- What it does: forms the lower half of the housing at the end of a drone's arm, clamps the arm tube and carries the motor's speed controller.
- Datum: where the motor's vertical axis meets the tube's axis; x outward, z up.
- Upper half: meets this part at z = 0; outline 38 mm in radius, 36 mm wide.
- Tube: 25 mm, ends at x = −44. An M3 screw from below at x = −73 keys it.
- Motor screws: M3 at (±18, ±21), from below, in metal sleeves 4.5 mm across whose lower ends are at z = −6. Washers are 7 mm.
- Clamp screws: 2.9 mm tapping, from below, at x = −87 and −59, y = ±16.8.
- Heat sink: 52 × 24 mm, underside at z = −11, centred on x = −8, M2.5 screws at x = −30 and 14. Its fins, 36 × 21 mm over all, reach z = −20 and need open air.
- Loads: 55 N of thrust, 2 N m of motor torque. Light rain.
- 2,000 a year.

Thrust at the motor's axis has to reach a tube that ends 44 mm away, so the shell is a trough with a half-round sleeve. Glass-filled nylon gives the stiffness. Parted at the tube's axis, it moulds without slides; the trough's walls are about 2 mm, the sleeve's 2.4 mm in its grooves and 4 mm at its ribs.

The sleeve grips 57 mm of tube. Its joint face lies 0.3 mm below z = 0, so the clamp screws close on the tube and not on the other shell. At the motor's screws the seats are at z = −6.15. The washer therefore squeezes the plastic by 0.15 mm before it lands on the metal sleeve, and the preload doesn't creep away.

The heat sink stands on two bosses with inserts at z = −11. A window of 36.6 × 21.6 mm lets its fins out and drains water. Toward the outer end a skirt reaches z = −23, 3 mm below the fins, and meets the ground before they do.

The part in CadQuery (millimetres):

```python
"""Pod lower shell."""

import math
import cadquery as cq

TUBE_D = 25
WALL = 2
DRAFT = 1
M3_CLEAR = 3.4
M3_INSERT = 4
M3_HEAD_ROOM = 6.2
SLEEVE_ROOM = 0.2
SLEEVE_SHORT = 0.15  # each metal sleeve is so much shorter than the nylon round it, which its washer squeezes before it lands
POD_R = 38
POD_W = 36
POD_DEPTH = 17
POD_BLEND = 4
MOTOR_SEAT = 24
SCOOP_X = 33
SLEEVE_R, SLEEVE_END, TUBE_STOP = 16.5, -101, -44
SLEEVE_GROOVES, SLEEVE_GROOVE_W, SLEEVE_GROOVE_R = (-80, -66), 6, 14.9
NECK_ROWS = [(-64, 16.2, 16.2), (-47, 17.2, 17.4), (-38, 17.7, 21), (-30, 17.7, 26)]
KEEL_SECTION, KEEL_START = [(POD_W / 2, 0), (17.7, -9), (12.5, -POD_DEPTH)], [(16, 0), (14.5, -6), (6, -14.5)]
KEEL_X, KEEL_THROAT = -34, [(15.2, 0), (14.6, -7.4), (9.8, -14.3)]
TOE_X, TOE_W, TOE_DEPTH = (12, 31), 30, 23
POD_SCREWS = [(x, y) for x in (-18, 18) for y in (-21, 21)]
SLEEVE_SCREWS = [(x, y) for x in (-87, -59) for y in (-16.8, 16.8)]
POD_BOSS_D, POD_BOSS_DROP, SLEEVE_BOSS_D, SLEEVE_SCREW_SEAT, CLAMP_GAP, KEY_SCREW_X = 10.5, 9.5, 9, -4, 0.3, -73
POD_SLEEVE, POD_WASHER = (4.5, 30), (7, 0.5)  # diameter and length; the screws are tightened to 0.8 N m
POD_SCREW_SEAT = MOTOR_SEAT - POD_SLEEVE[1] - SLEEVE_SHORT
SINK_X = -8
SINK_Z = -11
FIN_L = 36
FIN_T = 1
FIN_GAP = 3
FINS = 6
ESC_SCREW_PITCH = 44
ESC_BOSS_D = 6.5
ESC_INSERT = (3.5, 4)


def mirrored(half):
    """A closed outline from its right half, which is given from the bottom up."""
    return [*half, *((-x, y) for x, y in reversed(half))]


def drill(spots, z, d, depth):
    """Pins that cut holes of one diameter and depth, downward from height z."""
    return cq.Workplane("XY", origin=(0, 0, z)).pushPoints(spots).circle(d / 2).extrude(-depth)


def cone(bottom_r, top_r, height, top=(0, 0, 0)):
    """An upright cone that hangs from the middle of its top."""
    x, y, z = top
    return cq.Solid.makeCone(bottom_r, top_r, height, cq.Vector(x, y, z - height), cq.Vector(0, 0, 1))


def tapered(plan, height, taper):
    """A drafted solid on a closed horizontal outline; it narrows if the taper is positive."""
    base = plan.val()
    end = base.offset2D(-abs(height) * math.tan(math.radians(taper)), "intersection")[0]
    return cq.Workplane(obj=cq.Solid.makeLoft([base, end.moved(cq.Location((0, 0, height)))], True))


def turned(profile, angle=360):
    """A solid of revolution about X from points of radius and x; half a turn gives its lower half."""
    return cq.Workplane("XY").polyline([(x, r) for r, x in profile]).close().revolve(angle, (0, 0, 0), (-1, 0, 0))


ESC_SCREWS = [(-ESC_SCREW_PITCH / 2, 0), (ESC_SCREW_PITCH / 2, 0)]


def sleeve():
    """Ribbed half round, with a rib under each pair of screws and under the key screw."""
    half, first_rib = SLEEVE_GROOVE_W / 2, SLEEVE_SCREWS[0][0] - SLEEVE_BOSS_D / 2
    profile = [(0, SLEEVE_END), (TUBE_D / 2, SLEEVE_END), (SLEEVE_GROOVE_R, SLEEVE_END + 0.6), (SLEEVE_GROOVE_R, first_rib - 2), (SLEEVE_R, first_rib - 1)]
    for x in SLEEVE_GROOVES:
        profile += [(SLEEVE_R, x - half - 0.4), (SLEEVE_GROOVE_R, x - half + 0.6), (SLEEVE_GROOVE_R, x + half - 0.6), (SLEEVE_R, x + half + 0.4)]
    return turned([*profile, (SLEEVE_R, TUBE_STOP + 4), (0, TUBE_STOP + 4)], 180)


def tube_seat():
    return turned([(0, SLEEVE_END - 1), (TUBE_D / 2, SLEEVE_END - 1), (TUBE_D / 2, TUBE_STOP), (TUBE_D / 2 - 1.5, TUBE_STOP + 0.2), (TUBE_D / 2 - 1.5, TUBE_STOP + 3), (0, TUBE_STOP + 3)])


def screw_boss(d, drop):
    """Screw boss that runs into the wall beside it."""
    r = d / 2
    x, y = r * math.cos(math.radians(8)), r * math.sin(math.radians(8))
    plan = (
        cq.Workplane("XY")
        .moveTo(x, y)
        .threePointArc((0, r), (-x, y))
        .lineTo(-r - 1, -7)
        .lineTo(r + 1, -7)
        .close()
    )
    return tapered(plan, -drop, DRAFT)


def keel(inset=0):
    """The lower shell's trough, or with an inset the room in it."""
    full = [(y - inset * k, z + inset * lift) for (y, z), k, lift in zip(KEEL_SECTION, (1.1, 1.1, 0.5), (0, 0.35, 1))]
    rows = [(TUBE_STOP + 2, KEEL_THROAT), (KEEL_X + 1, full)] if inset else [(NECK_ROWS[0][0], KEEL_START), (KEEL_X, full)]
    sections = [
        cq.Wire.makePolygon([cq.Vector(x, y, z) for y, z in mirrored(half[::-1])], close=True)
        for x, half in (*rows, (POD_R + 1, full))
    ]
    limits = cq.Workplane(obj=cone(POD_R - 1.1 * inset - 0.6, POD_R - 1.1 * inset, TOE_DEPTH)).union(
        cq.Workplane("XY").box(100, 60, 60).translate((-50, 0, 0))
    )
    return cq.Workplane(obj=cq.Solid.makeLoft(sections, True)).intersect(limits)


def pod_toe():
    """A skirt that guards the fins."""
    hollow_r, hollow_y = POD_R - 3, TOE_W / 2 - 3
    hollow_x = math.sqrt(hollow_r**2 - hollow_y**2)
    hollow = (
        cq.Workplane("XY", origin=(0, 0, -POD_DEPTH))
        .moveTo(hollow_x, -hollow_y)
        .threePointArc((hollow_r, 0), (hollow_x, hollow_y))
        .lineTo(-hollow_x, hollow_y)
        .threePointArc((-hollow_r, 0), (-hollow_x, -hollow_y))
        .close()
    )
    return (
        cq.Workplane("XZ")
        .polyline([(TOE_X[0] - 9, 5 - POD_DEPTH), (TOE_X[0], -POD_DEPTH), (TOE_X[1], -TOE_DEPTH), (POD_R, -TOE_DEPTH), (POD_R, 5 - POD_DEPTH)])
        .close()
        .extrude(TOE_W, both=True)
        .intersect(cone(POD_R - 0.6, POD_R, TOE_DEPTH))
        .intersect(tapered(cq.Workplane("XY", origin=(0, 0, -TOE_DEPTH)).rect(100, TOE_W), TOE_DEPTH, -2 * DRAFT))
        .cut(tapered(hollow, -TOE_DEPTH, -2 * DRAFT))
    )


def pod_lower_body():
    body = sleeve().union(keel()).union(pod_toe())
    body = (
        body.edges()
        .filter(lambda e: e.Center().x > SCOOP_X and abs(e.Center().y) > TOE_W / 2 - 1 and abs(e.tangentAt(0.5).z) > 0.5)
        .fillet(POD_BLEND)
    )
    for spots, d, drop in ((POD_SCREWS, POD_BOSS_D, POD_BOSS_DROP), (SLEEVE_SCREWS, SLEEVE_BOSS_D, 9)):
        boss = screw_boss(d, drop)
        for x, y in spots:
            body = body.union(boss.rotate((0, 0, 0), (0, 0, 1), 0 if y > 0 else 180).translate((x, y, 0)))
    for spots, seat, d in ((POD_SCREWS, POD_SCREW_SEAT, POD_WASHER[0] + 0.5), (SLEEVE_SCREWS, SLEEVE_SCREW_SEAT, M3_HEAD_ROOM)):
        for x, y in spots:
            body = body.cut(cone(d / 2 + 0.1, d / 2 - 0.1, 14, (x, y, seat)))
    return body


def make_pod_lower_shell():
    shell = pod_lower_body().cut(tube_seat()).cut(keel(WALL))
    # the sleeve stays open so that its screws grip the tube
    shell = shell.cut(
        cq.Workplane("XY").box(-SLEEVE_END, 60, CLAMP_GAP).translate((TUBE_STOP + SLEEVE_END / 2, 0, -CLAMP_GAP / 2))
    )
    shell = shell.cut(
        cq.Workplane("XY", origin=(SINK_X, 0, -POD_DEPTH)).box(
            FIN_L + 0.6, FINS * (FIN_T + FIN_GAP) - FIN_GAP + 0.6, WALL, centered=(True, True, False)
        )
    )
    esc_spots = [(SINK_X + x, y) for x, y in ESC_SCREWS]
    for x, y in esc_spots:
        shell = shell.union(cone(ESC_BOSS_D / 2 + 0.1, ESC_BOSS_D / 2, SINK_Z + POD_DEPTH - 1, (x, y, SINK_Z)))
    shell = shell.cut(drill(esc_spots, SINK_Z, ESC_INSERT[0], ESC_INSERT[1] + 0.5))
    for spots, d, seat in ((POD_SCREWS, POD_SLEEVE[0] + SLEEVE_ROOM, POD_SCREW_SEAT), (SLEEVE_SCREWS, M3_CLEAR, SLEEVE_SCREW_SEAT)):
        shell = shell.cut(drill(spots, 0, d, -seat))
    return shell.cut(drill([(KEY_SCREW_X, 0)], 0, M3_INSERT, POD_DEPTH))


result = make_pod_lower_shell()
```
